- Sealed lower housing of a robotic mower; it joins wheels, cutter and covers. Datum: ground below its middle; x/y in mm, y rearward, z up.
- Lid: rim z 150; screws ±75/−245, ±137.5/−229.5, ±153/−128, ±139/−3, ±127/60, ±127/191, ±66/253; seal 3 × 5.
- Gearmotors: axis y 146, z 110; faces x ±128; spigot 44; screws on a 44 square; 5 N m each.
- Battery 103 × 27 × 72: from below, at 0/208, foot z 74.
- Cutter: opening 91 at 0/−10, boot face z 124; 8 mm rods at ±47.6/17.5.
- Height cam: pivot 16.8 at 0/74.5, foot z 152; 3 N m at its stops.
- Casters: ±121/−184, face z 110; magnet-tipped stems rise to z 150.
- Bumper: carried at ±163/−182 and ±163/−62, z 123.5; rubber feet, 16, at ±164.5/−149 and ±164.5/−29; 250 N on the walls.
- Main board 176 × 108 at 0/−143.
- Battery hatch: face z 72, screws ±30/183.5 and ±30/232.5; battery socket 28 × 14 in the bay's roof.
- Vent 8 at 92/55 and sounder 22 at −96/62, snapped into the floor from below, each on an O-ring.
- Hall sensor boards: four for the bumper, centred at ±129.5/−133 and ±129.5/−100 with their sensors at x ±135.5; two for lifting on top of the casters' domes.
- IP66; lifted at the tail; 60,000 yearly.

So many interfaces in one sealed piece call for a moulding. PP-GF30 is stiff and takes up little water. Walls are 4 mm with 1.5° of draft, and the main inside corners have 2 mm radii.

The floor lies at z 110 in front and drops to z 72 behind, where the gearmotors and battery need the depth. The battery's bay is an upturned pocket, so the pack changes with the lid shut. The socket in its roof has no seal of its own: the hatch's gasket keeps water out of the room above, so the hatch is opened only in the dry. The caster stems rise into closed domes, which need no seal: their magnets are read through the wall.

The rim's flange has a groove 4.6 mm wide and 4 mm deep, which squeezes the 5 mm seal by a fifth. Each lid screw has its own ribbed ear outside the seal.

Two slides form the gearmotor seats, which face sideways. The rest draws up and down. Floor ribs of 2.6 to 2.8 mm stiffen the span between casters, cutter and wheels. Behind the rear wall, a pocket open from below serves as the carrying grip.

The part in CadQuery (millimetres):

```python
"""Tub."""

import math
import cadquery as cq

AXLE_Y = 146
WHEEL_R = 110
CASTER_X = 121
CASTER_Y = -184
DISC_Y = -10
LIFT = 25
DIAL_Y = 74.5
SKIRT_WALL = 4
SKIRT_TOP = 127.5
BOSS = 7.5
PILOT = 2.8
MID_BOSS = 6.2
MID_PILOT = 2.3
SMALL_BOSS, SMALL_PILOT, SMALL_CLEAR = 5, 1.75, 2.4
PIN_DRAFT = 0.55  # degrees, on core pins and ribs
TUB = [(118, -236, 20), (144, -210, 20), (144, -30, 20), (118, 15, 20), (118, 222, 20), (96, 244, 20)]
TUB_WALL, TUB_DRAFT, RIM, FLOOR, WELL, WELL_Y = 4, 1.5, 150, 110, 72, 104
GROOVE, GROOVE_DEEP, FLANGE, FLANGE_UNDER = 4.6, 4, 6.8, 143
LID_SCREWS = [(75, -245.2), (137.5, -229.5), (153.2, -128), (139, -2.9), (127.2, 60), (127.2, 191), (66, 253.2)]
LID_EAR, LID_EAR_TURNS = [(-4, -11), (4.5, -4.5, 3), (4.5, 4.5, 3), (-4, 11)], (-90, -45, 0, 30, 0, 0, 90)  # round each screw, with x outward
SKIRT_POSTS = [(163, -182), (163, -62)]
SKIRT_POST_D = 8
SKIRT_EAR_X = (138, 177)
FEET = [(164.5, -149), (164.5, -29)]
FOOT_D = 16
FOOT_GRIP = 7
BUMP_MAGNETS = [(156.5, -126), (156.5, -93)]
BUMP_REACH = (21, 7)
GRIP, GRIP_WALL = (100, 36, 269.3, 170), 3  # the carrying grip: width, depth, y, top
BAY_Y, BATTERY, HATCH_SCREWS = 208, (103, 27, 72), [(30, 183.5), (30, 232.5)]
BAY = (106.4, 30.4)
BAY_TOP = 149
BATTERY_Z = 74
BATTERY_KEY = (25, 2.6, 2.2)  # a rib in the bay runs in a groove of the pack: x, width, depth
VENT, VENT_D, SOUNDER, SOUNDER_D = (92, 55), 8, (-96, 62), 22
SOCKET = (28, 14, 4)
HOLDER_YS, LEAD_Z, MOTOR_LEAD, BATTERY_X, BATTERY_LEADS = (35, -50), 146, (80, 5.5), 68, (4, 2.6)  # two forks grip the long leads
SEAT_X = 128
MOTOR_D = 44
MOTOR_BOLT = 22
CUP_R = 43
ROD_R, ROD_ANGLE, ROD_D, ROD_Z, BUSH_FOOT = 55, 30, 8, (130, 230), 165  # the rods stand half-way to the cam, so the cup can't cock
RECESS_R = 70
RECESS_Z = 124
RING_SCREW_R = 63
CAM_FOOT = 152
DETENT_R = 24
BALL_D = 6
CAM_PIN = 16.8
CAM_FLANGE, CAM_KEEPER, DETENT_FLOOR = (35, CAM_FOOT + 3), (43.5, DIAL_Y), 132.8  # a washer on a post holds the cam's flange down
STOP_RIB = 3
HOLDER_EARS = [(12, 29), (-12, 29)]
DOME_D = 22
DOME_TOP = 155
MAIN = dict(size=(176, 108), at=(0, -143, 124), holes=(164, 96))
HALL_HOLES = (7.5, 6)
HALL_POST = 3.5
BOARD_T = 1.6

ON_XZ = cq.Location(cq.Plane.named("XZ"))  # features drawn from the front: their z runs toward the nose
ON_YZ = cq.Location(cq.Plane.named("YZ"))  # features drawn from the left: their z runs along +x


def slope(degrees):
    return math.tan(math.radians(degrees))


def both(points):
    """Each point on the left and on the right."""
    return [(side * p[0], *p[1:]) for p in points for side in (1, -1)]


def mirrored(half):
    """The whole of a symmetric outline from its +x half."""
    return [*half, *[(-p[0], *p[1:]) for p in half[::-1] if p[0]]]


def circle(radius, count, start=0, centre=(0, 0)):
    return [(centre[0] + radius * math.cos(a), centre[1] + radius * math.sin(a)) for a in (math.radians(start + 360 * k / count) for k in range(count))]


def pos(x, y, z=0, turn=0):
    """A place, turned about z."""
    return cq.Location(cq.Vector(x, y, z), cq.Vector(0, 0, 1), turn)


def at(places, tool):
    """The tool at each of the places, which are points or locations."""
    locations = [p if isinstance(p, cq.Location) else pos(*p) for p in places]
    return cq.Workplane().newObject([shape.moved(loc) for loc in locations for shape in tool.vals()])


def normals(points):
    return [cq.Vector(a[1] - b[1], b[0] - a[0], 0).normalized() for a, b in zip(points, points[1:])]


def shifted(points, by):
    """A closed polyline moved to its left."""
    ways = normals([*points, points[0]])
    moves = [(m + n) * (by / (1 + m.dot(n))) for m, n in zip([ways[-1], *ways], ways)]
    return [(p[0] + v.x, p[1] + v.y) for p, v in zip(points, moves)]


def outline(corners, z=0, inset=0):
    """A closed wire through anticlockwise corners (x, y, radius), moved inward by inset."""
    points = [cq.Vector(x, y, z) for x, y in shifted(corners, inset)]
    ends = []
    for k, p in enumerate(points):
        u, v = (p - points[k - 1]).normalized(), (points[(k + 1) % len(points)] - p).normalized()
        turn = math.atan2(u.cross(v).z, u.dot(v))
        radius = corners[k][2] if len(corners[k]) > 2 else 0
        radius = radius and max(radius - math.copysign(1, turn) * inset, 0.3)
        reach = radius * abs(math.tan(turn / 2))
        ends.append((p - u * reach, u, p + v * reach, radius))
    edges = []
    for k, (start, way, end, radius) in enumerate(ends):
        edges += [cq.Edge.makeTangentArc(start, way, end)] if radius else []
        edges.append(cq.Edge.makeLine(end, ends[(k + 1) % len(ends)][0]))
    return cq.Wire.assembleEdges(edges)


def prism(corners, z0, z1, draft=1, inset=0):
    """An outline at z0, drawn to z1 and narrowing by the draft."""
    foot = outline(corners, z0, inset)
    if draft:
        solid = cq.Solid.makeLoft([foot, outline(corners, z1, inset + abs(z1 - z0) * slope(draft))], True)
    else:
        solid = cq.Solid.extrudeLinear(cq.Face.makeFromWires(foot), cq.Vector(0, 0, z1 - z0))
    return cq.Workplane(obj=solid)


def rectangle(w, l, r=0, x=0, y=0):
    return [(x - w / 2, y - l / 2, r), (x + w / 2, y - l / 2, r), (x + w / 2, y + l / 2, r), (x - w / 2, y + l / 2, r)]


def pad(w, l, r, z0, z1, draft=1, inset=0):
    """A block w x l with corner radius r at z0, narrowing toward z1."""
    return prism(rectangle(w, l, r), z0, z1, draft, inset)


def post(d, z0, z1, draft=0.5):
    """A round post or pin, d across at z0, narrowing toward z1."""
    high = abs(z1 - z0)
    foot = cq.Location(cq.Plane(origin=(0, 0, z0), xDir=(1, 0, 0), normal=(0, 0, z1 - z0)))
    solid = cq.Solid.makeCone(d / 2, d / 2 - high * slope(draft), high) if draft else cq.Solid.makeCylinder(d / 2, high)
    return cq.Workplane(obj=solid.moved(foot))


def turned(profile):
    """An anticlockwise profile (r, z, corner radius), revolved about z."""
    face = cq.Face.makeFromWires(outline(profile).moved(ON_XZ))
    return cq.Workplane(obj=cq.Solid.revolve(face, 360.0, cq.Vector(0, 0, 0), cq.Vector(0, 0, 1)))


def level(z):
    """Picks the edges that lie flat at that height."""
    return lambda e: all(abs(e.positionAt(t).z - z) < 0.01 for t in (0, 0.5, 1))


def corner_radii(thick, depth=0.0):
    """The radii of crests and roots, that deep in a moulded wall: half the wall inside a corner, and one wall more outside it."""
    return 1.5 * thick - depth, 0.5 * thick + depth


CASTERS = both([(CASTER_X, CASTER_Y)])
INNER_FLOOR = FLOOR + TUB_WALL
BUMP_HALLS = [pos(x - math.copysign(BUMP_REACH[0], x), y - BUMP_REACH[1], INNER_FLOOR, math.copysign(90, x)) for x, y in both(BUMP_MAGNETS)]
LIFT_HALLS = [pos(x, y, DOME_TOP, math.copysign(90, x)) for x, y in CASTERS]
SEATS = [cq.Location(cq.Vector(side * SEAT_X, AXLE_Y, WHEEL_R), cq.Vector(0, 1, 0), side * 90) for side in (1, -1)]
MOTOR_BOLTS = circle(MOTOR_BOLT * math.sqrt(2), 4, 45)
RING_SCREWS = circle(RING_SCREW_R, 6, 0, (0, DISC_Y))
BUSHES = both(circle(ROD_R, 1, ROD_ANGLE))
RODS = [(x, DISC_Y + y) for x, y in BUSHES]
LID_EARS = [pos(side * x, y, 0, 90 + side * (turn - 90)) for (x, y), turn in zip(LID_SCREWS, LID_EAR_TURNS) for side in (1, -1)]


def holes_of(board):
    (x, y, _), (w, l) = board["at"], board["holes"]
    return [p[:2] for p in rectangle(w, l, 0, x, y)]


def hall_seat():
    """Two posts for a Hall board: one takes its screw, the other has a locating pin."""
    x, y = HALL_HOLES
    return (
        at([(x, y)], post(SMALL_BOSS, -0.5, HALL_POST))
        .union(at([(-x, y)], post(SMALL_BOSS, -0.5, HALL_POST)))
        .union(at([(-x, y)], post(SMALL_CLEAR - 0.15, HALL_POST, HALL_POST + BOARD_T, 0)))
    )


def hall_pilots(places):
    return at([p * pos(*HALL_HOLES) for p in places], post(SMALL_PILOT, HALL_POST + 1, HALL_POST - 5.6, 0))


def tub_domes(wall=0.0):
    """What rises from the tub's floor: two domes for the casters, the cam's post and the battery bay."""
    domes = at([(0, BAY_Y)], pad(*BAY, 3, WELL - 1, BAY_TOP + wall, 0.7, -wall))
    domes = domes.edges().filter(level(BAY_TOP + wall)).fillet(TUB_WALL / 2 + wall)
    for places, d, top, crest in ((CASTERS, DOME_D, DOME_TOP, TUB_WALL / 2), ([(0, DIAL_Y)], CAM_PIN + 2, CAM_FOOT, 0)):
        root, roof = FLOOR + wall, top - TUB_WALL + wall
        root_r, roof_r = (d / 2 + wall - (z - FLOOR + 1) * slope(1) for z in (root, roof))
        dome = turned([(0, FLOOR - 1), (root_r + 3, FLOOR - 1), (root_r + 3, root), (root_r, root, wall / 2), (roof_r, roof, crest), (0, roof)])
        domes = domes.union(at(places, dome))
    return domes


def tub_body(wall=0.0):
    """The tub's outside, or the room inside a wall."""
    crest, root = corner_radii(TUB_WALL, wall)
    well_floor, floor = level(WELL + wall), level(FLOOR + wall)
    step = prism([(-300, 50), (WELL_Y + 2, 50), (WELL_Y, FLOOR, 4), (-300, FLOOR)], -160, 160, 0, -wall)
    body = (
        prism(mirrored(TUB), RIM + wall, WELL + wall, TUB_DRAFT, wall * (1 - slope(TUB_DRAFT)))
        .cut(at([ON_YZ], step))
        .edges()
        .filter(lambda e: well_floor(e) or (floor(e) and e.Center().y < WELL_Y - 10))
        .fillet(crest)
        .cut(at([(0, DISC_Y)], post(2 * (RECESS_R + wall) + 1, FLOOR - 1, RECESS_Z + wall, 2)))
    )
    body = body.edges("%CIRCLE").filter(lambda e: floor(e) and e.radius() > RECESS_R).fillet(crest)
    body = body.edges().filter(level(RECESS_Z + wall)).fillet(root - 1)  # the boot's flange reaches almost into this corner
    body = body.cut(tub_domes(wall))
    if wall:
        body = body.newObject(body.faces("<Z").val().innerWires()).edges().fillet(wall / 2)  # outside, the hatch's gasket lies on this edge
    return body


deck = FLANGE_UNDER + 3
grip_w, grip_l, grip_y, grip_top = GRIP
holder_screws = [(caster_x + x, caster_y + y) for caster_x, caster_y in CASTERS for x, y in HOLDER_EARS]

seat = (
    post(MOTOR_D + 6.8, -12.7, 0, 1)
    .union(at(MOTOR_BOLTS, post(9.2, -12.7, 0, 1)))
    .union(at([pos(0, 0, 0, a) * pos(26, 0) for a in (45, 135, 225, 315)], pad(4, 2.4, 0, -12.7, -1, 0)))
)

gusset = at(
    [ON_YZ],
    prism([(TUB[-1][1] - 2.5, 108), (grip_y + 8, FLANGE_UNDER + 0.5), (TUB[-1][1] - 2, FLANGE_UNDER + 0.5)], -2, 2, 0),
).intersect(at([(0, grip_y)], pad(3, 80, 0, FLANGE_UNDER + 1, 107, 0.6)))

ear = (
    at([ON_XZ], prism([(-11, RIM - 20), (-1, RIM - 12.5), (-1, FLANGE_UNDER), (-11, FLANGE_UNDER)], -2, 2, 0))
    .intersect(pad(30, 2.8, 0, FLANGE_UNDER, RIM - 21, 0.6))
    .union(prism(LID_EAR, FLANGE_UNDER, deck, 0))
    .union(prism(LID_EAR, deck, RIM, 1))
    .union(post(BOSS + 0.5, FLANGE_UNDER, RIM - 13, 1))
)

# the rim: a flange with the seal's groove, screw bosses, ears for the skirt and the grip
tub = tub_body().union(prism(mirrored(TUB), FLANGE_UNDER, deck, 0, -FLANGE))
underside = tub.faces("|Z").filter(lambda f: abs(f.Center().z - FLANGE_UNDER) < 0.01 and len(f.innerWires()) > 0).val()
tub = (
    tub.newObject(underside.innerWires())
    .edges()
    .fillet(TUB_WALL / 2)
    .union(prism(mirrored(TUB), deck, RIM, 1, -FLANGE))
    .union(at(LID_EARS, ear))
)
for (_, front), (_, rear) in zip(SKIRT_POSTS, FEET):
    x0, x1 = SKIRT_EAR_X
    skirt_ear = prism([(x0, front - 10), (x1, front - 10, 8), (x1, rear + 13, 12), (x0, rear + 13)], FLANGE_UNDER, deck, 0)
    tub = tub.union(skirt_ear).union(skirt_ear.mirror("YZ"))
tub = (
    tub.union(at(both(FEET), post(FOOT_D + 5.4, deck, FLANGE_UNDER + FOOT_GRIP, 1)))
    .union(at(both(SKIRT_POSTS), post(SKIRT_POST_D, SKIRT_TOP - SKIRT_WALL, SKIRT_TOP + 0.3, 0)))
    .union(at(both(SKIRT_POSTS), post(SKIRT_POST_D, SKIRT_TOP + 0.3, FLANGE_UNDER + 1, -0.5)))
    .union(at(both([(159, y) for _, y in SKIRT_POSTS]), pad(34, 2.6, 0, FLANGE_UNDER + 1, SKIRT_TOP + 0.3, 0.6)))
    .union(at([(0, grip_y - 4)], pad(grip_w + 8, grip_l + 8, 6, FLANGE_UNDER, deck, 0)))
    .union(at([(0, grip_y - grip_l / 2)], pad(grip_w, 12, 0, deck, RIM)))
    .union(at([(0, grip_y)], pad(grip_w, grip_l, 8, deck, grip_top, 1)))
    .cut(at([(0, grip_y)], pad(grip_w, grip_l, 8, FLANGE_UNDER - 1, grip_top - TUB_WALL, 1, GRIP_WALL - 0.07)))
)
tub = tub.edges().filter(level(grip_top - TUB_WALL)).fillet(TUB_WALL / 2)
tub = tub.edges().filter(level(grip_top)).fillet(TUB_WALL / 2 + GRIP_WALL)
dome_tops = tub_domes(TUB_WALL).cut(pad(400, 600, 0, 0, RIM, 0))
groove = prism(mirrored(TUB), RIM + 1, RIM - GROOVE_DEEP, 1, -GROOVE).cut(prism(mirrored(TUB), RIM - GROOVE_DEEP, RIM + 1, 1, 0))
tub = (
    tub.cut(at([(0, grip_y)], pad(grip_w, grip_l, 8, FLANGE_UNDER, FLANGE_UNDER + 1.5, 35, GRIP_WALL - 1)))
    .union(at(both([(grip_w / 2 + 1, 0)]), gusset))
    .cut(tub_body(TUB_WALL))
    .union(dome_tops)
    .cut(tub_domes())
    .cut(groove)
)

# ribs on the floor
tub = tub.union(at(both([(25, -143), (60, -143), (100, -143)]), pad(2.6, 122, 0, INNER_FLOOR - 1, INNER_FLOOR + 6, 0.7)))
tub = tub.union(at([(0, -204)], pad(282, 2.6, 0, INNER_FLOOR - 1, INNER_FLOOR + 12, 0.7)))
for x0, x1, y in [(17, 141, -82), (60, 141, -50), (71, 129, DISC_Y), (56, 115, 35), (45, 115, 90)]:
    tub = tub.union(at(both([((x0 + x1) / 2, y)]), pad(x1 - x0, 2.6, 0, INNER_FLOOR - 1, INNER_FLOOR + 12, 0.7)))
tub = (
    tub.union(at([(0, 174), (0, 115)], pad(228, 2.8, 0, WELL + 2, FLOOR, 0.7)))
    .union(at([(0, 150)], pad(2.6, 86, 0, WELL + 2, WELL + 22, 0.7)))
    .union(at(both([((MOTOR_LEAD[0] + BATTERY_X) / 2 + 1, y) for y in HOLDER_YS]), pad(25, 2.2, 0, LEAD_Z + 5, INNER_FLOOR - 1, -0.6)))
)
for side, battery_d in zip((1, -1), BATTERY_LEADS):
    for x, d in (MOTOR_LEAD, (BATTERY_X, battery_d)):
        forks = [pos(side * x, y, LEAD_Z + 10 - d / 2) * ON_XZ for y in HOLDER_YS]
        tub = tub.cut(at(forks, pad(d - 0.2, 20, d / 2 - 0.3, -3, 3, 0)))

# seats, bosses and posts
top = CAM_FLANGE[1] + 0.2
tub = (
    tub.union(at(SEATS, seat))
    .union(at(BUMP_HALLS + LIFT_HALLS, hall_seat()))
    .union(at(holes_of(MAIN), post(MID_BOSS + 0.2, INNER_FLOOR - 1, MAIN["at"][2])))
    .union(at(holder_screws, post(BOSS, INNER_FLOOR - 1, FLOOR + 13)))
    .union(at(both(HATCH_SCREWS), post(BOSS, WELL + 2, WELL + 12)))
    .union(at(RING_SCREWS, post(BOSS, RECESS_Z + 2, RECESS_Z + 12)))
    .union(at(RODS, post(14, RECESS_Z + 2, BUSH_FOOT - LIFT)))
    .cut(at(RODS, post(ROD_D - 0.06, BUSH_FOOT, ROD_Z[0], 0)))
    .union(at([(0, DIAL_Y)], post(CAM_PIN, CAM_FOOT - 1, CAM_FOOT + 8, PIN_DRAFT)))
    .cut(at([(0, DIAL_Y)], post(CAM_PIN - 6, CAM_FOOT - 5, CAM_FOOT + 5, 1)))
    .union(at([(0, DIAL_Y + 14)], pad(STOP_RIB, 7, 0, CAM_FOOT - 0.6, INNER_FLOOR - 1, -0.5)))
    .union(at([(DETENT_R, DIAL_Y)], post(10.6, CAM_FOOT - 0.4, INNER_FLOOR - 1, -0.6)))
    .cut(at([(DETENT_R, DIAL_Y)], post(BALL_D + 0.3, CAM_FOOT, DETENT_FLOOR, 0)))
    .cut(at([(DETENT_R, DIAL_Y)], post(BALL_D, FLOOR - 1, DETENT_FLOOR - 3, 1)))
    .union(at([CAM_KEEPER], post(BOSS + 1, top, INNER_FLOOR - 1, -1)))
    .cut(at([CAM_KEEPER], post(PILOT, top + 1, top - 12.6, 0)))
    .cut(at([CAM_KEEPER], post(5, FLOOR - 1, top - 15, 1)))
    .union(
        at(
            [(BATTERY_KEY[0], BAY_Y - BATTERY[1] / 2 - 1)],
            pad(BATTERY_KEY[1] + 0.6, 2 * BATTERY_KEY[2] + 2, 0, BAY_TOP + 1, BATTERY_Z + 3, PIN_DRAFT),
        )
    )
)

# holes
tub = (
    tub.cut(at([(0, DISC_Y)], post(2 * CUP_R + 5, FLOOR, RECESS_Z + 5, 0)))
    .cut(at(SEATS, post(MOTOR_D + 0.2, -17, 1, -0.5)))
    .cut(at(SEATS, post(MOTOR_D + 2.6, 0, -2.2, 28)))
    .cut(at([place * pos(*bolt) for place in SEATS for bolt in MOTOR_BOLTS], post(3.4, 1, -11.8, 0)))
    .cut(at([(0, BAY_Y)], pad(*SOCKET, BAY_TOP - 1, BAY_TOP + 5, 0)))
    .cut(at([VENT], post(VENT_D, FLOOR - 1, INNER_FLOOR + 1, 0)))
    .cut(at([SOUNDER], post(SOUNDER_D, FLOOR - 1, INNER_FLOOR + 1, 0)))
    .cut(at(both(FEET), post(FOOT_D, FLANGE_UNDER - 1, FLANGE_UNDER + FOOT_GRIP + 1, -PIN_DRAFT)))
)
for places, d, z0, z1 in [
    (both(LID_SCREWS), PILOT, RIM + 1, RIM - 10.8),
    (both(SKIRT_POSTS), PILOT, FLOOR, FLANGE_UNDER),
    (holes_of(MAIN), MID_PILOT, RIM, INNER_FLOOR + 0.5),
    (holder_screws, PILOT, FLOOR - 1, FLOOR + 10.8),
    (both(HATCH_SCREWS), PILOT, WELL - 1, WELL + 9.6),
    (RING_SCREWS, PILOT, FLOOR, RECESS_Z + 9.4),
]:
    tub = tub.cut(at(places, post(d, z0, z1, 0)))
tub = tub.cut(hall_pilots(BUMP_HALLS + LIFT_HALLS))

result = tub
```
